Closing the top of a toy quadcopter, this part covers the electronics, keeps four folding arms on their posts and carries the power button; 200,000 a year, used dry. From the ground midway between the pivots (x left, y aft, z up, mm), it meets the bottom shell at z 20 and its posts at (±20, ±30), 3.35 across, 23.7 high and bored 1.1; the arms' hubs, 6 across, reach z 23.3, their beams, 7 wide, swing from 30° beyond x to 108° inward, and their 10.4 pods then stand at (±24.8, ±7.3). Propellers sweep 28 round (±40.1, ±41.6) above z 29.6; the switch at (0, −1.3) has its plunger at z 28.4 and takes 1.6 N over 0.2; the camera housing, 20×11.6 and centred at z 13.2, and lamps at (±12.3, −33.2, 16.6) need holding down; the battery's key, 2 wide, passes the tail at z 20.1.

I mould the shell in ABS with a 1.1 mm wall, parted at the seam and round the arm openings. Its sides are scooped in to a waist about 30 mm wide, which leaves some 4 mm beside the folded pods. The collars over the pivots stop at z 27.4, more than 2 mm under the blades.

Each boss ends at z 23.4, just above the hub, and has a shallow socket that drops over the post's end with about 0.3 mm to spare all round. Above the post a 1 mm web takes the head of a 1.4 mm screw, sunk in a 3.2 mm recess. The screw has only 0.15 mm round it in its 1.7 mm hole, so the screws keep the shell within 0.15 mm of the posts' centres. Each pulls web and post together, and the arm stays free.

The button costs no extra piece. It is a tongue of 7.6 by 6 mm, cut free on three sides, on a neck 3.6 mm wide and thinned to 0.6. Its stem hangs 0.2 mm above the plunger, so a press bends it only about 0.4 mm. A bulkhead at the nose holds down the camera and the lamps, and a groove at the tail lets the battery's key through.

The part in CadQuery (millimetres):

```python
"""Upper shell."""

import math
import cadquery as cq

PIVOT_X, PIVOT_Y = 20, 30
OPEN_ANGLE, FOLD = 30, 108
WALL = 1.1
DRAFT, PIN_DRAFT, SHUT_DRAFT = 1.0, 0.6, 3
SEAM_Z = 20
TIP_R = 7.8  # the shoulders end in an arc about the pivot
TIP_OUT, TIP_IN = 62, -28  # that arc's ends, in degrees from x
SPINE_STEP, HOOD_STEP = 0.7, 0.35
NOSE = ((0, -45.4), (5, -44.5), (10, -42), (14, -39.5), (18, -38.1))
TAIL = ((20.5, 36.3), (17, 35.3), (13.5, 35), (10, 35.9), (5, 38.7), (0, 39.8))
SPINE_SIDE = ((10.3, -48), (10.5, -30), (10.6, -10), (10.3, 8), (9.8, 18), (9.2, 24))
SPINE_END = ((7.3, 28.6), (4, 31.2), (0, 32))
HOOD = ((8.6, 20), (9, 25), (8.8, 30), (7.5, 33.4), (4.4, 35.8), (0, 36.6))
DECK_X = (0, 5, 9, 11, 13, 15, 18, 22, 26, 30)
DECK = {
    -48: (19.6, 19.2, 18.3, 17.6, 17.0, 16.5, 16.0, 15.0, 14.0, 13.0),
    -45: (21.7, 21.2, 20.2, 19.6, 19.0, 18.4, 17.6, 16.5, 15.5, 14.5),
    -42: (23.6, 23.1, 22.2, 21.6, 21.0, 20.4, 19.6, 18.8, 18.0, 17.0),
    -39: (25.2, 24.8, 23.8, 23.2, 22.7, 22.3, 21.8, 21.3, 20.8, 20.0),
    -36: (26.6, 26.2, 25.3, 24.8, 24.4, 24.2, 24.1, 24.0, 23.8, 23.2),
    -33: (27.9, 27.5, 26.7, 26.2, 25.8, 25.6, 25.6, 25.7, 25.7, 25.5),
    -29: (29.3, 28.9, 28.1, 27.6, 27.1, 26.8, 26.7, 26.7, 26.7, 26.6),
    -22: (31.2, 30.9, 30.2, 29.5, 28.8, 28.4, 28.1, 27.9, 27.7, 27.5),
    -14: (32.5, 32.2, 31.4, 30.3, 29.1, 28.6, 28.3, 28.2, 28.0, 27.8),
    -4: (33.3, 33.0, 32.3, 31.1, 29.5, 28.5, 28.1, 28.0, 27.8, 27.6),
    6: (33.3, 33.0, 32.3, 31.2, 29.7, 28.5, 27.6, 27.3, 27.2, 27.1),
    17: (32.5, 32.2, 31.3, 30.2, 28.4, 27.1, 26.6, 26.5, 26.5, 26.5),
    24: (31.2, 30.8, 29.7, 28.3, 26.7, 26.3, 26.3, 26.4, 26.4, 26.4),
    29: (30.0, 29.5, 28.2, 26.9, 26.1, 26.1, 26.2, 26.3, 26.4, 26.4),
    32: (28.9, 28.3, 26.8, 25.7, 25.3, 25.4, 25.6, 25.8, 25.9, 25.9),
    35: (27.0, 26.2, 24.4, 23.5, 23.2, 23.3, 23.7, 24.2, 24.4, 24.4),
    38: (24.2, 23.2, 21.2, 20.3, 20.0, 20.1, 20.6, 21.5, 21.8, 21.8),
    42: (19.8, 18.8, 16.8, 16.0, 15.7, 15.7, 16.2, 17.0, 17.4, 17.4),
}
WAIST_Z = (18, 20, 23, 26.3, 29.5, 33, 37)
WAIST = {
    -40: (43.0, 42.8, 42.0, 38.0, 31.0, 23.0, 15.0),
    -32: (33.8, 33.6, 32.8, 28.6, 23.0, 17.5, 13.0),
    -26: (26.8, 26.6, 25.8, 22.2, 18.0, 14.3, 12.0),
    -21: (22.1, 21.9, 21.0, 18.3, 15.5, 13.2, 11.6),
    -16: (17.8, 17.6, 16.9, 15.5, 14.1, 12.7, 11.5),
    -11: (15.8, 15.6, 15.1, 14.3, 13.1, 12.1, 11.4),
    -4: (15.2, 15.0, 14.6, 14.0, 13.0, 12.1, 11.4),
    4: (15.2, 15.0, 14.6, 14.0, 13.2, 12.2, 11.4),
    11: (15.8, 15.6, 15.1, 14.1, 13.0, 12.1, 11.4),
    16: (17.8, 17.6, 16.6, 14.0, 12.6, 11.8, 11.3),
    21: (22.1, 21.9, 20.6, 14.6, 12.4, 11.6, 11.2),
    26: (26.8, 26.6, 25.8, 19.6, 13.6, 11.8, 11.2),
    30: (31.4, 31.2, 30.6, 27.2, 20.0, 14.0, 11.5),
    42: (45.0, 44.8, 44.4, 43.0, 38.0, 30.0, 20.0),
}
COLLAR_D, COLLAR_Z, RECESS_D = 4.8, 27.4, 3.2
HEAD_Z, BOSS_D, BOSS_Z = 24.7, 5, 23.4  # screw seat and the boss under it
BUTTON_W, BUTTON_L, BUTTON_R, BUTTON_Y = 8.8, 7.2, 1.8, -3
BUTTON_GAP, BUTTON_NECK = 0.6, 3.6
NECK_Y = BUTTON_Y - BUTTON_L / 2 + BUTTON_GAP / 2
STEM_D, STEM_Y, STEM_GAP = 1.5, -1, 0.2
HINGE_T, HINGE_L = 0.6, 4.6  # the wall is thinned round the neck, where it bends
BELLY_FRONT = -35
BELLY_REAR = 34.4
POST_D = 3.5
POST_Z = 23.7
LAMP_D = 2
FRONT_LAMP = (12.3, -33.2, 16.6)  # the face of its flange
BAY_W = 23.3
BAY_Z = 19.55
KEYWAY_W = 2.8
KEYWAY_H = 0.8
CLEAR_D = 1.7
BEAM_W, RIDGE_W = 7, 1.4
BEAM_Z = 19.2
EAVES_Z = 20.7
RIDGE_Z = 24.1
CAMERA_W, CAMERA_H, CAMERA_R, CAMERA_Z = 20, 11.6, 5.3, 13.2
CAMERA_BACK = -32.7
BOARD_T = 0.8
FLIGHT_Z = 25.7
SWITCH_H = 1.4
PLUNGER_H = 0.5


def rise(length, angle):
    return length * math.tan(math.radians(angle))


def way(angle):
    return cq.Vector(math.cos(math.radians(angle)), math.sin(math.radians(angle)), 0)


def steps(first, last, count):
    return [first + (last - first) * k / count for k in range(count + 1)]


def pivots(z):
    return cq.Workplane("XY", origin=(0, 0, z)).rarray(2 * PIVOT_X, 2 * PIVOT_Y, 2, 2)


def pivot_cones(r0, r1, z0, z1):
    """A cone on each pivot's axis, with radius r0 at z0 and r1 at z1."""
    cone = cq.Solid.makeCone(r0, r1, z1 - z0)
    return pivots(z0).eachpoint(lambda loc: cone.moved(loc), True)


def block(x0, x1, y0, y1, z0, z1, draft_x=PIN_DRAFT, draft_y=PIN_DRAFT):
    """A block with the given sides at z0, which draws in toward z1."""
    dx, dy = rise(abs(z1 - z0), draft_x), rise(abs(z1 - z0), draft_y)
    ends = ((x0, x1, y0, y1, z0), (x0 + dx, x1 - dx, y0 + dy, y1 - dy, z1))
    return cq.Solid.makeLoft(
        [
            cq.Wire.makePolygon([cq.Vector(a, c, z), cq.Vector(b, c, z), cq.Vector(b, d, z), cq.Vector(a, d, z)], close=True)
            for a, b, c, d, z in ends
        ],
        True,
    )


def through(knots, values, t):
    """The value at t on a smooth curve through the given ones that never overshoots them."""
    rates = [(b - a) / (v - u) for a, b, u, v in zip(values, values[1:], knots, knots[1:])]
    slopes = [rates[0], *(2 * p * q / (p + q) if p * q > 0 else 0 for p, q in zip(rates, rates[1:])), rates[-1]]
    k = min(max(sum(knot <= t for knot in knots) - 1, 0), len(rates) - 1)
    h = knots[k + 1] - knots[k]
    s = (t - knots[k]) / h
    return (1 + 2 * s) * (1 - s) ** 2 * values[k] + s * (1 - s) ** 2 * h * slopes[k] + s * s * (3 - 2 * s) * values[k + 1] + s * s * (s - 1) * h * slopes[k + 1]


def relief(columns, rows, across, y, depth=0.0):
    """The height of a tabled surface, or of the one that lies depth under it."""
    def at(a, b):
        return through(list(rows), [through(columns, row, abs(a)) for row in rows.values()], b)
    if not depth:
        return at(across, y)
    lean = math.hypot(1, (at(across + 1, y) - at(across - 1, y)) / 2, (at(across, y + 1) - at(across, y - 1)) / 2)
    return at(across, y) - depth * lean


def spline(points):
    """A spline through the points, with evenly spaced parameters."""
    return cq.Edge.makeSpline([cq.Vector(p) for p in points], parameters=list(range(len(points))))


def section(curve, beyond_end, beyond_start):
    corners = [cq.Vector(p) for p in (curve[-1], beyond_end, beyond_start, curve[0])]
    return cq.Wire.assembleEdges([spline(curve), *(cq.Edge.makeLine(a, b) for a, b in zip(corners, corners[1:]))])


def deck(depth):
    """All that lies more than depth under the deck."""
    half, front, rear = DECK_X[-1], min(DECK), max(DECK)
    return cq.Solid.makeLoft([
        section([(x, y, relief(DECK_X, DECK, x, y, depth)) for x in steps(-half, half, 36)], (half, y, 0), (-half, y, 0))
        for y in steps(front, rear, 30)
    ])


def waist(depth):
    """The left one of the two scoops that take the folded arms."""
    low, high, out = WAIST_Z[0], WAIST_Z[-1], 50
    return cq.Solid.makeLoft([
        section([(relief(WAIST_Z, WAIST, z, y, depth), y, z) for z in steps(low, high, 10)], (out, y, high), (out, y, low))
        for y in steps(min(WAIST), max(WAIST), 28)
    ])


def on_tip(angle, end, radius=TIP_R):
    return PIVOT_X + radius * way(angle).x, end * (PIVOT_Y + radius * way(angle).y)


def plan(runs, z, inset=0.0):
    """A symmetric outline at height z, from its smooth stretches on the left side, nose to tail."""
    def flip(run):
        return [(-x, y) for x, y in reversed(run)]

    def inward(curve, t):
        return cq.Vector(0, 0, 1).cross(curve.tangentAt(t))
    runs = [[*flip(runs[0][1:]), *runs[0]], *runs[1:-1], [*runs[-1], *flip(runs[-1][:-1])], *(flip(run) for run in runs[-2:0:-1])]
    curves = [cq.Edge.makeSpline([cq.Vector(x, y, z) for x, y in run]) for run in runs]
    corners = []
    for before, curve in zip(curves[-1:] + curves, curves):
        a, b = inward(before, 1), inward(curve, 0)
        corners.append(curve.positionAt(0) + (a + b) * (inset / (1 + a.dot(b))))
    edges = []
    for curve, run, start, end in zip(curves, runs, corners, corners[1:] + corners):
        between = steps(0, 1, 2 * len(run) - 2 if len(run) > 3 else 2)[1:-1]
        edges.append(spline([start, *(curve.positionAt(t) + inward(curve, t) * inset for t in between), end]))
    return cq.Wire.assembleEdges(edges)


def upright(runs, z0, z1, inset=0.0):
    """The outline at z0, raised to z1 with draft."""
    return cq.Solid.makeLoft([plan(runs, z0, inset), plan(runs, z1, inset + rise(z1 - z0, 1.5 * DRAFT))], True)


def shouldered(front, waist, rear, outer, inner, radius=TIP_R):
    """The stretches of an outline with four shoulders."""
    arc = steps(outer, inner, 2)
    front_tip, rear_tip = [on_tip(a, -1, radius) for a in arc], [on_tip(a, 1, radius) for a in reversed(arc)]
    side = [front_tip[-1], *((x, -y) for x, y in waist), *reversed(waist), rear_tip[0]]
    return [[*front, front_tip[0]], front_tip, side, rear_tip, [rear_tip[-1], *rear]]


def upper_body(depth):
    """The upper shell as one solid (depth 0), or what lies deeper than that under its skin."""
    spine = [[(0, SPINE_SIDE[0][1]), SPINE_SIDE[0]], SPINE_SIDE, [SPINE_SIDE[-1], *SPINE_END]]
    hood = [[(0, HOOD[0][1]), HOOD[0]], HOOD]
    scoop = waist(depth)
    return (
        cq.Workplane(obj=deck(depth))
        .union(cq.Workplane(obj=deck(depth - SPINE_STEP)).intersect(upright(spine, 15, 36, depth - 0.5)))
        .union(cq.Workplane(obj=deck(depth - HOOD_STEP)).intersect(upright(hood, 15, 36, depth - 0.3)))
        .intersect(upright(shouldered(NOSE, (), TAIL, TIP_OUT, TIP_IN - 12), SEAM_Z - depth, 36, depth))
        .cut(scoop)
        .cut(scoop.mirror("YZ"))
    )


def swept(rows):
    """The room that the arms swing through; rows: height and half width of the beam there."""
    folded, wires = OPEN_ANGLE - FOLD, []
    for z, half in rows:
        pivot = cq.Vector(PIVOT_X, PIVOT_Y, z)
        a, b = pivot + way(OPEN_ANGLE + 90) * half, pivot + way(folded - 90) * half
        wires.append(cq.Wire.makePolygon(
            [a, b, b + way(folded) * (13 + half), pivot + way(OPEN_ANGLE - FOLD / 2) * (14 + half), a + way(OPEN_ANGLE) * (8 + half)],
            close=True,
        ))
    return cq.Workplane(obj=cq.Solid.makeLoft(wires, True)).mirror("XZ", union=True).mirror("YZ", union=True)


def upper_forks():
    half = BEAM_W / 2 + 0.1
    flat = half - (BEAM_W - RIDGE_W) / 2 * (BOSS_Z - EAVES_Z) / (RIDGE_Z - EAVES_Z)
    return swept([(BEAM_Z, half + rise(EAVES_Z - BEAM_Z, SHUT_DRAFT)), (EAVES_Z, half), (BOSS_Z, flat)])


def tail_keyway():
    """The battery's key passes under the tail"""
    half = KEYWAY_W / 2
    return block(-half, half, BELLY_REAR - 2, TAIL[-1][1] + 1, BAY_Z - 0.1, BAY_Z + KEYWAY_H, SHUT_DRAFT, SHUT_DRAFT)


def hinge_land():
    """What is taken from under the button's neck, so that it bends easily"""
    half = (BUTTON_W - BUTTON_GAP) / 2
    return cq.Workplane(obj=deck(HINGE_T - SPINE_STEP)).intersect(
        block(-half, half, NECK_Y - HINGE_L / 2, NECK_Y + HINGE_L / 2, 32, 34, SHUT_DRAFT, SHUT_DRAFT)
    )


STEM_Z = FLIGHT_Z + BOARD_T + SWITCH_H + PLUNGER_H + STEM_GAP

# Pivot bosses, and bulkheads that close the nose and the tail and hold the camera and the battery down
BULKHEAD_H = 9
front = [(12, BELLY_FRONT), (17.5, BELLY_FRONT - 3.6), (18.4, BELLY_FRONT - 3), (12.3, BELLY_FRONT + WALL)]
front += [(-x, y) for x, y in reversed(front)]
foot = cq.Wire.makePolygon([cq.Vector(x, y, SEAM_Z) for x, y in front], close=True)
head = foot.offset2D(rise(BULKHEAD_H, PIN_DRAFT), "intersection")[0].translate(cq.Vector(0, 0, BULKHEAD_H))
shell = cq.Workplane(obj=cq.Solid.makeLoft([foot, head], True))
for side in (1, -1):
    x, half = side * FRONT_LAMP[0], (LAMP_D + 0.5) / 2
    shell = shell.union(
        block(x - half, x + half, BELLY_FRONT, BELLY_FRONT + WALL + 0.1, SEAM_Z, SEAM_Z + BULKHEAD_H, -PIN_DRAFT, -PIN_DRAFT)
    )
shell = (
    shell.union(block(-14, 14, BELLY_REAR - WALL, BELLY_REAR, SEAM_Z, SEAM_Z + BULKHEAD_H, -PIN_DRAFT, -PIN_DRAFT))
    .union(pivot_cones(BOSS_D / 2, BOSS_D / 2 + 0.1, BOSS_Z, COLLAR_Z))
    .intersect(deck(WALL / 2 - 0.2))
    .intersect(upright(shouldered(NOSE, (), TAIL, TIP_OUT, TIP_IN - 12), SEAM_Z - 1, 36, WALL / 2))
    .union(block(-CAMERA_W / 2 - 0.2, CAMERA_W / 2 + 0.2, BELLY_FRONT, BELLY_FRONT + WALL, SEAM_Z, CAMERA_Z + 3.5, SHUT_DRAFT))
    .union(block(-BAY_W / 2, BAY_W / 2, BELLY_REAR - WALL, BELLY_REAR, SEAM_Z, BAY_Z, SHUT_DRAFT))
)

# Tongues that close the notches over the front lamps
x, _, z = FRONT_LAMP
half = LAMP_D / 2 + rise(SEAM_Z - z, SHUT_DRAFT)
for side in (1, -1):
    shell = shell.union(
        block(side * x - half, side * x + half, BELLY_FRONT + 0.15, BELLY_FRONT + 0.05 + WALL, SEAM_Z, z + LAMP_D / 2 + 0.05, SHUT_DRAFT)
    )
camera = (
    cq.Workplane("XZ", origin=(0, CAMERA_BACK, CAMERA_Z))
    .rect(CAMERA_W + 0.2, CAMERA_H + 0.2)
    .extrude(3)
    .edges("|Y")
    .fillet(CAMERA_R + 0.1)
)
shell = shell.cut(camera)

# Skin
shell = shell.union(upper_body(0).cut(upper_body(WALL)).cut(upper_forks())).cut(tail_keyway())

# Collars round the pivot screws
shell = (
    shell.union(pivot_cones(COLLAR_D / 2 + 0.05, COLLAR_D / 2, COLLAR_Z - 1.8, COLLAR_Z))
    .edges("%CIRCLE")
    .filter(lambda e: abs(e.Center().z - COLLAR_Z) < 0.01)
    .fillet(0.25)
    .cut(pivot_cones(RECESS_D / 2 - 0.04, RECESS_D / 2, HEAD_Z, COLLAR_Z))
    .cut(pivot_cones(POST_D / 2 + 0.2, POST_D / 2, BOSS_Z, POST_Z))
    .cut(pivots(BOSS_Z).circle(CLEAR_D / 2).extrude(HEAD_Z - BOSS_Z))
)

# Power button: a tongue of the spine, with a stem down to the switch
button = (
    cq.Workplane("XY", origin=(0, BUTTON_Y, 32))
    .rect(BUTTON_W - 2 * BUTTON_GAP, BUTTON_L - 2 * BUTTON_GAP)
    .extrude(3)
    .edges("|Z")
    .fillet(BUTTON_R - BUTTON_GAP)
)
neck = cq.Workplane("XY", origin=(0, BUTTON_Y - BUTTON_L / 2, 32)).rect(BUTTON_NECK, 3 * BUTTON_GAP).extrude(3)
gap = (
    cq.Workplane("XY", origin=(0, BUTTON_Y, 32))
    .rect(BUTTON_W, BUTTON_L)
    .extrude(3)
    .edges("|Z")
    .fillet(BUTTON_R)
    .cut(button)
    .cut(neck)
)
stem = cq.Solid.makeCone(STEM_D / 2 - 0.1, STEM_D / 2, 33.4 - STEM_Z, cq.Vector(0, STEM_Y, STEM_Z))
shell = shell.cut(gap).cut(hinge_land()).union(stem)

result = shell
```
